- Holds four AA cells and carries the electronics of an indoor toy car. Datum: its middle, at rod height; x right, y forward, z up.
- Hangs on two 2 mm rods along x, at y = ±37.5, z = 0. The side beams start at x = ±41.5, and a 3 mm collar goes between box and beam.
- Cells: 14.5 x 50.5 at most, along y, 15.4 apart. Contact plates 0.5 thick and 14.6 high slide in from below, 58.7 between their backs. Two have 3 mm tags that come up through the top at x = ±23.1.
- On top: a 28 x 46 board with parts underneath, 2 mm screws at (±10.5, -26), rests at (±12.5, 3).
- In front of the cells: a slide switch 6.6 wide, screw holes 19 apart, worked from below and soldered from above. To its right: a disc fuse, 6.9 x 3, whose legs come up through the top at x = 23.1 and 28.2, y = 29.05; the first is soldered to the plus tag.
- A 1.5 mm cover below, on two M2.5 inserts, 3.5 x 4. Its screws are captive: 8 long, with thread on the last 3 only, which needs room between cover and insert when undone.
- Nothing below z = -25.
- 20,000 a year; two mould slides at most.

The lengths add up first: 58.7 for cells and contacts, a 1.6 bulkhead, a 6.7 bay for the switch and two 2 mm walls make 71. Four cells side by side come to 66 across with walls and play, which leaves room for the collars.

It is moulded in ABS and parted at rod height. Each of the four ears has a rod hole made without a slide: its outer parts are open upward, its 5 mm bridge is open downward, and the mould halves reach past each other. The only slide forms two windows in the rear wall for the cover's tabs.

T-shaped lips hold the contact plates, and 1.1 mm dividers of full height keep neighbouring plates from touching. Ribs with 14.6 mm saddles seat the cells. Posts lift the board 4 mm for the parts under it. The pillars for switch and cover screws are tied to both walls of the front bay. The skirt ends at z = -17.5.

The holes for the cover's inserts are 3.2 mm over the 4 mm length of the insert. At 3.5 mm, the inserts' own diameter, an insert set hot would find no plastic to grip and the cover's screws would hold nothing; 3.2 mm leaves it 0.15 mm all round to melt into.

CAD program (FreeCAD, mm):

```python
"""Battery box. Open below, with the deck on top; z = 0 is the height of the rods."""

import math
import FreeCAD as App
import Part
from FreeCAD import Vector

DRAFT = 1  # degrees, on moulded walls
SLOPE = math.tan(math.radians(DRAFT))
LEAD_IN = 0.3  # taken off an insert's radius for the core above it
SIDES = (1, -1)  # right, left
CORNERS = [(side, end) for side in SIDES for end in (1, -1)]  # right front, right rear, left front, left rear
RUN_D = 2.2
PILOT_D = 1.6
BOSS_D = 4.4
RIB_T = 1.2  # at the root of every rib
GRID = 5
ROD_Y = (40, -35, -40)  # from the car's middle, like BOARD_Y; the first two run through the ears, the third behind the box
LEAD_D = 0.5
BOX_W, BOX_L, BOX_WALL, BOX_CORNER = 66, 71, 2, 1
BOX_Y, EAR_Y = (ROD_Y[0] + ROD_Y[1]) / 2, (ROD_Y[0] - ROD_Y[1]) / 2
DECK_TOP = 2.5
DECK_UNDER = DECK_TOP - BOX_WALL
EAR_W, EAR_REACH, BRIDGE_W = 10, 40, 5
DECK_HOLE_D, DECK_COLUMNS, DECK_ROWS, DECK_HOLES_AT = 1.6, 4, 9, (22.5, -5)
SKIRT_Z, COVER_Z, COVER_T, REBATE = -17.5, -14.7, 1.5, 0.6
BULKHEAD_Y, BULKHEAD_T = 25.2, 1.6
REAR_Y = BOX_WALL - BOX_L / 2
BAY_Y = (BULKHEAD_Y + BULKHEAD_T - REAR_Y) / 2  # middle of the switch bay
SLOT_T, SLOT_PLAY, LIP, LIP_H, DIVIDER_T = 1, 0.3, 1.3, 8, 1.1  # where the contact plates slide in
SADDLE_Y, SADDLE_H, SADDLE_D = (12.5, -17.5), 5, 14.6  # for IEC LR6 cells
PILLAR_HOLE_L, LUG_SLOT_W = 7, 3  # for the switch
TAB_X = 9
TAB_W = 5
COVER_PLAY = 0.2
COVER_SCREW_X, COVER_PILLAR_W = 17, 7
CAPTIVE_L = 8
CAPTIVE_THREAD_L = 3
INSERT_D, INSERT_L, BACK_OUT_D = 3.5, 4, 4
INSERT_HOLE_D = 3.2  # under the insert's size, so that it grips when set hot
BACK_OUT = CAPTIVE_L - CAPTIVE_THREAD_L - COVER_T  # room for the undone thread, between cover and insert
CELL_PITCH, CELL_Z = 15.4, -7.3
CELL_X = [CELL_PITCH * k for k in (1.5, 0.5, -0.5, -1.5)]
PLATE_W = 13.6
TAG_W, TAG_L, TAG_BEND_R, TAG_HOLE = 3, 4.5, 0.5, 1.2
TAG_EYE_Y = BULKHEAD_Y + TAG_BEND_R + TAG_L - TAG_W / 2
LINK_W = PLATE_W + CELL_PITCH
FRONT_PLATES = [(CELL_X[0], PLATE_W), (0, LINK_W), (CELL_X[3], PLATE_W)]  # middle, width
REAR_PLATES = [(CELL_PITCH, LINK_W), (-CELL_PITCH, LINK_W)]
FUSE_PITCH = 5.1
FUSE_X = CELL_X[0] + FUSE_PITCH / 2
FUSE_Y = TAG_EYE_Y + (TAG_HOLE - LEAD_D) / 2
SWITCH_Z = -6
SWITCH_HOLES = 19
SWITCH_PITCH = 4.7
BOARD_Y = -4.5
BOARD_SCREWS = [(10.5, -19), (-10.5, -19)]
BOARD_RESTS = [(12.5, 10), (-12.5, 10)]
POST_H, REST_D = 4, 2.4


def drafted_block(width, length, x, y, z, height, taper=DRAFT):
    """A block on a base centred at x, y, z, going up or down by height; it narrows on the way, or widens if taper < 0."""
    w, l, rise = width / 2, length / 2, abs(height)
    lean = rise * math.tan(math.radians(taper))
    block = Part.makeWedge(-w, 0, -l, -l + lean, -w + lean, w, rise, l, l - lean, w - lean)
    block.Placement = App.Placement(Vector(x, y, z), App.Rotation(Vector(1, 0, 0), math.copysign(90, height)))
    return block


def drafted_pin(diameter, x, y, z, height, taper=DRAFT):
    """A round pin from x, y, z, going up or down by height and narrowing on the way."""
    rise, base = abs(height), Vector(x, y, z)
    top_r = diameter / 2 - rise * math.tan(math.radians(taper))
    pin = Part.makeCone(diameter / 2, top_r, rise, base, Vector(0, 0, math.copysign(1, height)))
    pin.rotate(base, Vector(0, 0, 1), 90)  # turns the seam to the y direction, where ribs cover it
    return pin


def ear_slot(x, width, y, way):
    """The rod's way through part of an ear: round at one end, and open upward (way 1) or downward."""
    start, r, mouth = x - width / 2, RUN_D / 2, way * 2 * DECK_TOP
    points = [Vector(start, y + r, 0), Vector(start, y + r, mouth), Vector(start, y - r, mouth), Vector(start, y - r, 0)]
    arc = Part.Arc(points[3], Vector(start, y, -way * r), points[0]).toShape()
    outline = Part.Wire([arc] + Part.makePolygon(points).Edges)
    return Part.Face(outline).extrude(Vector(width, 0, 0))


def ear_slots(way):
    """The slots that open upward lie at both sides of each ear, those that open downward under its bridge."""
    middle, side_w = (BOX_W - EAR_W) / 2, EAR_W - BRIDGE_W
    spans = [(middle + k * EAR_W / 2, side_w) for k in (1, -1)] if way > 0 else [(middle, BRIDGE_W)]
    return [ear_slot(side * x, width, end * EAR_Y, way) for side, end in CORNERS for x, width in spans]


def lip_ribs(y, way, plates):
    """T-ribs in front of an end wall at y, behind which the contact plates slide in."""
    reach = (BOX_W - BOX_WALL) / 2
    lefts = [x + width / 2 for x, width in plates] + [-reach]
    rights = [reach] + [x - width / 2 for x, width in plates]
    ribs = []
    for left, right in zip(lefts, rights):
        # Stem between two plates, or between a plate and the side wall
        ribs.append(drafted_block(right - left - 2 * SLOT_PLAY, SLOT_T + RIB_T + REBATE,
                                  (left + right) / 2, y + way * (SLOT_T + RIB_T - REBATE) / 2, DECK_UNDER, -LIP_H))
        # Bar over the plates' edges
        low, high = max(left - LIP, -reach), min(right + LIP, reach)
        ribs.append(drafted_block(high - low, RIB_T, (low + high) / 2, y + way * (SLOT_T + RIB_T / 2), DECK_UNDER, -LIP_H))
    return ribs


def tab_windows(reach):
    """The two windows in the box's rear wall, from inside the rebate to reach beyond it."""
    width, height = TAB_W + 2 * COVER_PLAY, COVER_T + COVER_PLAY
    return [Part.makeBox(width, reach, height, Vector(side * TAB_X - width / 2, REAR_Y - REBATE / 2 - reach, COVER_Z - height))
            for side in SIDES]


room_w, room_l = BOX_W - 2 * BOX_WALL, BOX_L - 2 * BOX_WALL
posts = [(x, y + BOARD_Y - BOX_Y) for x, y in BOARD_SCREWS]
rests = [(x, y + BOARD_Y - BOX_Y) for x, y in BOARD_RESTS]
switch_screws = [(side * SWITCH_HOLES / 2, BAY_Y) for side in SIDES]
cover_screws = [(side * COVER_SCREW_X, BAY_Y) for side in SIDES]
across_bay = 2 * (BAY_Y - BULKHEAD_Y) - BULKHEAD_T

# Deck with four ears, and the walls under it
box = drafted_block(BOX_W, BOX_L, 0, 0, 0, DECK_TOP)
walls = drafted_block(BOX_W, BOX_L, 0, 0, 0, SKIRT_Z)
ears = [drafted_block(EAR_W, 2 * EAR_REACH, side * (BOX_W - EAR_W) / 2, 0, 0, way * DECK_TOP) for side in SIDES for way in (1, -1)]
box = box.fuse([walls] + ears).removeSplitter()
# The walls' corners are round below the ears
corner_h = -DECK_TOP - SKIRT_Z
notches, rounds = [], []
for side, end in CORNERS:
    x, y = side * (BOX_W / 2 - BOX_CORNER), end * (BOX_L / 2 - BOX_CORNER)
    notches.append(Part.makeBox(BOX_CORNER, BOX_CORNER, corner_h,
                                Vector(min(x, x + side * BOX_CORNER), min(y, y + end * BOX_CORNER), SKIRT_Z)))
    quarter = Part.makeCone(BOX_CORNER + SKIRT_Z * SLOPE, BOX_CORNER - DECK_TOP * SLOPE, corner_h,
                            Vector(x, y, SKIRT_Z), Vector(0, 0, 1), 90)
    quarter.rotate(Vector(x, y, 0), Vector(0, 0, 1), math.degrees(math.atan2(end, side)) - 45)
    rounds.append(quarter)
box = box.cut(notches).fuse(rounds).removeSplitter()
box = box.cut(ear_slots(1) + ear_slots(-1))
box = box.cut(drafted_block(room_w, room_l, 0, 0, DECK_UNDER, SKIRT_Z - BOX_WALL, -DRAFT))
# Rebate for the cover, open to the front, and the windows for its tabs
box = box.cut(drafted_block(room_w + 2 * REBATE, BOX_L, 0, REAR_Y - REBATE + BOX_L / 2, COVER_Z, SKIRT_Z - COVER_Z, -DRAFT))
box = box.cut(tab_windows(BOX_WALL)).removeSplitter()

# Bulkhead, contact lips and cell saddles
box = box.fuse(drafted_block(BOX_W - BOX_WALL, BULKHEAD_T, 0, BULKHEAD_Y + BULKHEAD_T / 2, DECK_UNDER, COVER_Z - DECK_UNDER))
box = box.fuse(lip_ribs(BULKHEAD_Y, -1, FRONT_PLATES) + lip_ribs(REAR_Y, 1, REAR_PLATES)).removeSplitter()
# Dividers keep neighbouring plates apart over their whole height
dividers = [(CELL_PITCH, BULKHEAD_Y - SLOT_T / 2), (-CELL_PITCH, BULKHEAD_Y - SLOT_T / 2), (0, REAR_Y + SLOT_T / 2)]
box = box.fuse([drafted_block(DIVIDER_T, SLOT_T + 2 * RIB_T, x, y, DECK_UNDER, COVER_Z - DECK_UNDER, DRAFT / 2)
                for x, y in dividers]).removeSplitter()
cells = []
for x in CELL_X:
    cell = Part.makeCylinder(SADDLE_D / 2, BOX_L)
    cell.Placement = App.Placement(Vector(x, BOX_L / 2, CELL_Z), App.Rotation(Vector(1, 0, 0), 90))
    cells.append(cell)
saddles = [drafted_block(BOX_W - BOX_WALL, RIB_T, 0, y, DECK_UNDER, -SADDLE_H).cut(cells) for y in SADDLE_Y]
box = box.fuse(saddles).removeSplitter()

# Pillars in the front bay, tied to both its walls, for the switch's screws
pillars = [drafted_pin(BOSS_D, x, y, DECK_UNDER, SWITCH_Z - DECK_UNDER) for x, y in switch_screws]
ties = [drafted_block(BULKHEAD_T, across_bay, x, y, DECK_UNDER, SWITCH_Z - DECK_UNDER) for x, y in switch_screws]
box = box.fuse(pillars + ties).removeSplitter()
box = box.cut([drafted_pin(PILOT_D, x, y, SWITCH_Z, PILLAR_HOLE_L, 0.6 * DRAFT) for x, y in switch_screws])
# Pillars for the cover's inserts, cored up to the deck
box = box.fuse([drafted_block(COVER_PILLAR_W, across_bay, x, y, DECK_UNDER, COVER_Z - DECK_UNDER)
                for x, y in cover_screws]).removeSplitter()
insert_z, core_r = COVER_Z + BACK_OUT, INSERT_D / 2 - LEAD_IN
core_z = insert_z + INSERT_L
for x, y in cover_screws:
    box = box.cut([
        Part.makeCone(BACK_OUT_D / 2 + BACK_OUT * SLOPE, BACK_OUT_D / 2, BACK_OUT, Vector(x, y, COVER_Z)),
        Part.makeCylinder(INSERT_HOLE_D / 2, INSERT_L, Vector(x, y, insert_z)),
        Part.makeCone(core_r + PILLAR_HOLE_L * SLOPE, core_r, DECK_UNDER - core_z, Vector(x, y, core_z)),
    ])

# Screw posts and rests for the receiver
box = box.fuse([drafted_pin(BOSS_D, x, y, DECK_TOP, POST_H) for x, y in posts]
               + [drafted_pin(REST_D, x, y, DECK_TOP, POST_H) for x, y in rests]).removeSplitter()
pilot_l = POST_H + BOX_WALL / 2
box = box.cut([Part.makeCylinder(PILOT_D / 2, pilot_l, Vector(x, y, DECK_TOP + POST_H - pilot_l)) for x, y in posts])

# Grid holes, and the ways for the terminals' tags, the switch's lugs and the fuse's legs
ways = []
for side in SIDES:
    for column in range(DECK_COLUMNS):
        for row in range(DECK_ROWS):
            x = side * DECK_HOLES_AT[0] + (column - (DECK_COLUMNS - 1) / 2) * GRID
            y = DECK_HOLES_AT[1] + (row - (DECK_ROWS - 1) / 2) * GRID
            ways.append(Part.makeCylinder(DECK_HOLE_D / 2, BOX_WALL, Vector(x, y, DECK_UNDER)))
tag_way = TAG_W + 2 * SLOT_PLAY
for x in (CELL_X[0], CELL_X[3]):
    ways.append(Part.makeBox(tag_way, SLOT_T, BOX_WALL, Vector(x - tag_way / 2, BULKHEAD_Y - SLOT_T, DECK_UNDER)))
lug_r = LUG_SLOT_W / 2
p1, p2, p3, p4 = [Vector(i * SWITCH_PITCH, BAY_Y + j * lug_r, DECK_UNDER) for i, j in ((1, -1), (1, 1), (-1, 1), (-1, -1))]
lug_slot = Part.Wire([
    Part.Arc(p1, Vector(SWITCH_PITCH + lug_r, BAY_Y, DECK_UNDER), p2).toShape(),
    Part.LineSegment(p2, p3).toShape(),
    Part.Arc(p3, Vector(-SWITCH_PITCH - lug_r, BAY_Y, DECK_UNDER), p4).toShape(),
    Part.LineSegment(p4, p1).toShape(),
])
ways.append(Part.Face(lug_slot).extrude(Vector(0, 0, BOX_WALL)))
for side in SIDES:
    ways.append(Part.makeCylinder(LEAD_D, BOX_WALL, Vector(FUSE_X + side * FUSE_PITCH / 2, FUSE_Y, DECK_UNDER)))
box = box.cut(ways)
# Room for the bend of each tag
box = box.cut([Part.makeBox(tag_way, 2 * TAG_BEND_R, BOX_WALL / 2,
                            Vector(x - tag_way / 2, BULKHEAD_Y - TAG_BEND_R, DECK_TOP - BOX_WALL / 2))
               for x in (CELL_X[0], CELL_X[3])])

result = box.removeSplitter()
Part.show(result)
```
